Design a servo motor's shaft, with stations measured rearward from the mounting face. The customer's end is 19 h6 from -35 to beyond -6, with a 6 x 6 x 25 key centred at -19 and an M5 end thread. A 20 mm lip seal runs from -2.5 to 3.5. Bearings are 20 x 14, starting at 5.5 and held both ways, and 15 x 11, starting at 121. The rotor core, 22 mm bore, fills 32.5 to 112.5; its sheets have a tab 3.96 wide and 1.3 high, and a 3 mm ring of 21.92 bore is shrunk on at each end. An encoder hub, 8 mm bore 12.5 deep with a flat 3.42 from the axis over the last 5, seats at 139.5 and is drawn on by an M4 screw. Loads are 335 N radial at -19, 167 N axial and 11.5 N m, at 2500 rpm. The factory builds 20,000 a year.

Everything behind the front bearing goes on from the rear, so the shaft steps down that way from a 26 mm collar: 21.97 for the core, 15 m5 for the bearing, 12 at the neck and 7.99 for the encoder. The collar's front face stops the 20 mm bearing, and a circlip groove ahead of that holds it.

C45 bar is turned, milled and ground between centres. Ground seats that meet a shoulder have run-outs 1.5 mm wide and 0.25 deep for the wheel.

The shoulder for the 15 mm bearing is 20.5 mm, which less a 0.5 lead-in all round leaves a face 19.5 across; a 6202 asks for at least 19.2. A shoulder of 18.5 would pass under the core's tabs, but its face would be 17.5 across, 1.7 too small. The tabs reach in to 9.7 from the axis and the shoulder's radius is 10.25, so their groove runs right through it, past 121. That takes only 0.25 off the face's edge, over the groove's width.

Bending is highest in the 19.5 mm run-out ahead of the collar: 335 x 31.5 / 728 = 14.5 MPa at most, with 11,500 / 1456 = 7.9 MPa in shear. C45 has ample margin, even with the notch.

A groove 4 mm wide and 1.5 deep takes the core's tabs and is open to the rear. The encoder's flat is in line with it, so the encoder is clocked to the magnets.

The part in FreeCAD (millimetres):

```python
"""Shaft. Origin in the mounting face; the keyway looks along +x."""

from math import radians, tan
import FreeCAD as App
import Part
from FreeCAD import Vector

LEAD_IN = 0.5
TAP_DRILL = {2.5: 2.05, 3: 2.5, 4: 3.3, 5: 4.2}
DRILL_POINT = 140
FRONT_BEARING, FRONT_BEARING_AT = (20, 28.6, 47, 14), 5.5
REAR_BEARING, REAR_BEARING_AT = (15, 21.4, 35, 11), 121
FRONT_BEARING_END = FRONT_BEARING_AT + FRONT_BEARING[3]
REAR_BEARING_END = REAR_BEARING_AT + REAR_BEARING[3]
SHAFT_CLIP_GROOVE_D = 19
SHAFT_CLIP_GROOVE_W = 1.3
STACK_AT = 32.5
STACK_L = 80
STACK_END = STACK_AT + STACK_L
CORE_BORE = 22
SPLINE_W, SPLINE_DEPTH = 4, 1.5                 # for a tab in each sheet; the core's rear half is turned over, which sets its magnets 7.5 degrees off the front ones
BALANCE_T = 3
SHAFT_D, SHAFT_OUT, SHAFT_STEP, SHAFT_CHAMFER = 18.993, 35, -5, 1
KEY_W, KEY_L, KEY_DEPTH, KEY_AT = 6, 25, 3.5, -19
KEYWAY_W = KEY_W - 0.03         # P9
END_TAP, END_THREAD, END_DRILL = 5, 12, 16
CENTRE_ANGLE, END_CENTRE, STUB_CENTRE = 60, 5.3, 4.8            # centre holes
FRONT_JOURNAL_D, REAR_JOURNAL_D = FRONT_BEARING[0] + 0.012, REAR_BEARING[0] + 0.011     # m5
COLLAR_D, CORE_SEAT_D, REAR_SHOULDER_D, NECK_D = 26, CORE_BORE - 0.03, 20.5, 12         # less its lead-in, the rear shoulder gives the 6202 a face of 19.5
STUB_D, STUB_AT, STUB_L = 7.99, 139.5, 12       # for the encoder's 8 mm hollow shaft
STUB_TAP, STUB_THREAD, STUB_DRILL = 4, 12, 15
STUB_FLAT, STUB_FLAT_L = 3.4, 5                 # in line with the rotor sheets' groove, it clocks the encoder to the magnets
NECK_EDGE = 0.3                 # leaves a face for the encoder's hub
RELIEF_W, RELIEF_DEPTH = 1.5, 0.25              # run-out for the grinding wheel


def slope(height, angle):
    return height * tan(radians(angle))


def turned(points):
    """A solid of revolution about z, from (diameter, z) corners."""
    corners = [Vector(d / 2, 0, z) for d, z in points]
    profile = Part.Face(Part.makePolygon(corners + corners[:1]))
    return profile.revolve(Vector(0, 0, 0), Vector(0, 0, 1), 360)


def tapered(d, z0, z1, draft):
    """A boss or core of diameter d at z0, which narrows toward z1."""
    return turned([(0, z0), (d, z0), (d - 2 * slope(abs(z1 - z0), draft), z1), (0, z1)])


def tapped_hole(d, thread, drill):
    """A blind tapped hole from z = 0 down."""
    core = TAP_DRILL[d]
    return turned([(0, 0), (d, 0), (d, -thread), (core, -thread), (core, -drill), (0, -drill - slope(core / 2, 90 - DRILL_POINT / 2))])


def slot(x, z0, z1, width, depth):
    """A round-ended slot along z, from x outward; z0 and z1 are the centres of its ends."""
    r = width / 2
    outline = [
        Part.LineSegment(Vector(x, r, z0), Vector(x, r, z1)),
        Part.Arc(Vector(x, r, z1), Vector(x, 0, z1 + r), Vector(x, -r, z1)),
        Part.LineSegment(Vector(x, -r, z1), Vector(x, -r, z0)),
        Part.Arc(Vector(x, -r, z0), Vector(x, 0, z0 - r), Vector(x, r, z0))]
    return Part.Face(Part.Wire([e.toShape() for e in outline])).extrude(Vector(depth, 0, 0))


COLLAR_END = STACK_AT - BALANCE_T
CORE_SEAT_END = STACK_END + BALANCE_T
SHAFT_END = STUB_AT + STUB_L
SPLINE_ENDS = (STACK_AT, REAR_BEARING_AT + 1)   # right through the rear shoulder, which the tabs must pass
SHAFT_STEPS = [
    (SHAFT_D, -SHAFT_OUT, SHAFT_STEP, None), (FRONT_JOURNAL_D, SHAFT_STEP, FRONT_BEARING_END, "to"), (COLLAR_D, FRONT_BEARING_END, COLLAR_END, None),
    (CORE_SEAT_D, COLLAR_END, CORE_SEAT_END + 1, "from"), (REAR_SHOULDER_D, CORE_SEAT_END + 1, REAR_BEARING_AT, None),
    (REAR_JOURNAL_D, REAR_BEARING_AT, REAR_BEARING_END + 1, "from"), (NECK_D, REAR_BEARING_END + 1, STUB_AT, None), (STUB_D, STUB_AT, SHAFT_END, "from")]


def shaft_outline():
    """Corners of the shaft without its grooves, front to rear; each step but the collar has a lead-in toward the nearer end."""
    corners = [(SHAFT_D - 2 * SHAFT_CHAMFER, -SHAFT_OUT), (SHAFT_D, SHAFT_CHAMFER - SHAFT_OUT), (SHAFT_D, SHAFT_STEP), (FRONT_JOURNAL_D, SHAFT_STEP + LEAD_IN),
               (FRONT_JOURNAL_D, FRONT_BEARING_END), (COLLAR_D, FRONT_BEARING_END), (COLLAR_D, COLLAR_END)]
    for d, start, end, _ in SHAFT_STEPS:
        if start >= COLLAR_END:
            lead = NECK_EDGE if d == NECK_D else LEAD_IN
            corners += [(d, start), (d, end - lead), (d - 2 * lead, end)]
    return corners


def shaft_grooves():
    """Diameter, from, to: the circlip's groove and the run-outs."""
    reliefs = [(round(d - 2 * RELIEF_DEPTH, 1), *((start, start + RELIEF_W) if at == "from" else (end - RELIEF_W, end))) for d, start, end, at in SHAFT_STEPS if at]
    return [(SHAFT_CLIP_GROOVE_D, FRONT_BEARING_AT - SHAFT_CLIP_GROOVE_W, FRONT_BEARING_AT), *reliefs]


shaft = turned([(0, -SHAFT_OUT), *shaft_outline(), (0, SHAFT_END)])
for d, start, end in shaft_grooves():
    shaft = shaft.cut(turned([(d, start), (COLLAR_D + 1, start), (COLLAR_D + 1, end), (d, end)]))

key_reach = (KEY_L - KEYWAY_W) / 2
shaft = shaft.cut(slot(round(SHAFT_D) / 2 - KEY_DEPTH, KEY_AT - key_reach, KEY_AT + key_reach, KEYWAY_W, KEY_W))
# the groove for the sheets' tabs, open to the rear
shaft = shaft.cut(slot(CORE_BORE / 2 - SPLINE_DEPTH, *SPLINE_ENDS, SPLINE_W, SPLINE_DEPTH))
shaft = shaft.cut(Part.makeBox(STUB_D, STUB_D, STUB_FLAT_L, Vector(STUB_FLAT, -STUB_D / 2, SHAFT_END - STUB_FLAT_L)))

for hole in (tapped_hole(END_TAP, END_THREAD, END_DRILL), tapered(END_CENTRE, 0, -2, CENTRE_ANGLE / 2)):
    hole.Placement = App.Placement(Vector(0, 0, -SHAFT_OUT), App.Rotation(Vector(1, 0, 0), 180))
    shaft = shaft.cut(hole)
for hole in (tapped_hole(STUB_TAP, STUB_THREAD, STUB_DRILL), tapered(STUB_CENTRE, 0, -2, CENTRE_ANGLE / 2)):
    hole.translate(Vector(0, 0, SHAFT_END))
    shaft = shaft.cut(hole)

result = shaft.removeSplitter()
Part.show(result)
```
